- Closes a valve bore in a hydraulic block, backs the valve's spring and keeps the ball near its seat. One design serves two check valves and one relief valve.
- Datum: the block's face, depths inward.
- Bore: M8 × 1, threaded 7.2 mm deep, then 7 mm.
- Check valve: 5 mm ball, its top at 13.5 mm when shut; it may lift by 1.6 mm. Spring 3.7 mm inside.
- Relief valve: ball top at 23.6 mm, free to lift. Spring 4.0 mm inside, pushing with about 110 N.
- Both springs end at a depth of 6.5 mm.
- Sealing washer on the face: 8 × 13 × 1 mm.
- Oil at up to 14 MPa behind the check valves' stops.
- Outside is open to rain.
- 90 pieces a year.

Three jobs fall on one axis, so one turned piece does them all: head, thread and pin. Stainless 303 cuts easily and stands rain.

The threaded body ends 6.5 mm deep, where its face backs the spring. From there a 3.4 mm pin runs to 11.9 mm. That leaves the check ball exactly 1.6 mm of lift, and guides either spring with 0.15 or 0.3 mm of play all round. The relief ball sits far deeper, so the same pin doesn't limit it.

Oil pushes the stop out with about 14 MPa × 50 mm² = 0.7 kN, which the M8 × 1 thread holds easily. A relief groove under the head lets the thread run out, so the 13 mm head clamps its washer flat. The head is 3 mm thick: 1 mm stays round to cover the washer, and 2 mm have flats for an 11 mm spanner.

CAD program (CadQuery, mm):

```python
"""Ball stop. The block's face is at z = 0 and z runs outward, so depths in the bore are negative."""

import math
import cadquery as cq

LEAD_IN = 0.5
BLOCK_HALF = 25
BALL_D = 5
CHECK_SEAT = 7.5
CHECK_PORT = 4
CHECK_LIFT = 1.6
STOP_THREAD = 8
STOP_REACH = 6.5
STOP_PIN_D = 3.4
STOP_HEAD = (13, 3)
STOP_FLATS = 11
BONDED_T = 1


def ball_rise(d):
    """How far a valve ball's centre stands from a rim of that diameter."""
    return math.sqrt(BALL_D ** 2 - d ** 2) / 2


BALL_Y = CHECK_SEAT + ball_rise(CHECK_PORT)

STOP_TIP, STOP_TOP = BALL_Y + BALL_D / 2 + CHECK_LIFT - BLOCK_HALF, BONDED_T + STOP_HEAD[1]
STOP_RELIEF, STOP_FLATS_Z = (STOP_THREAD - 1.4, BONDED_T - 1.6), BONDED_T + 1  # relief: (root diameter, from)
BALL_STOP = (
    (0, STOP_TIP),
    (STOP_PIN_D - 0.8, STOP_TIP),
    (STOP_PIN_D, STOP_TIP + 0.4),
    (STOP_PIN_D, -STOP_REACH),
    (STOP_THREAD - 1.4, -STOP_REACH),
    (STOP_THREAD, 0.7 - STOP_REACH),
    (STOP_THREAD, STOP_RELIEF[1]),
    STOP_RELIEF,
    (STOP_RELIEF[0], BONDED_T),
    (STOP_HEAD[0], BONDED_T),
    (STOP_HEAD[0], STOP_TOP - LEAD_IN),
    (STOP_HEAD[0] - 1, STOP_TOP),
    (0, STOP_TOP),
)

part = (
    cq.Workplane("XZ")
    .polyline([(d / 2, z) for d, z in BALL_STOP])
    .close()
    .revolve(360, (0, 0), (0, 1))
)

flats = (
    cq.Workplane("XY", origin=(0, 0, STOP_FLATS_Z))
    .pushPoints([(0, (STOP_FLATS + 5) / 2), (0, -(STOP_FLATS + 5) / 2)])
    .rect(20, 5)
    .extrude(10 - STOP_FLATS_Z)
)

result = part.cut(flats)
```
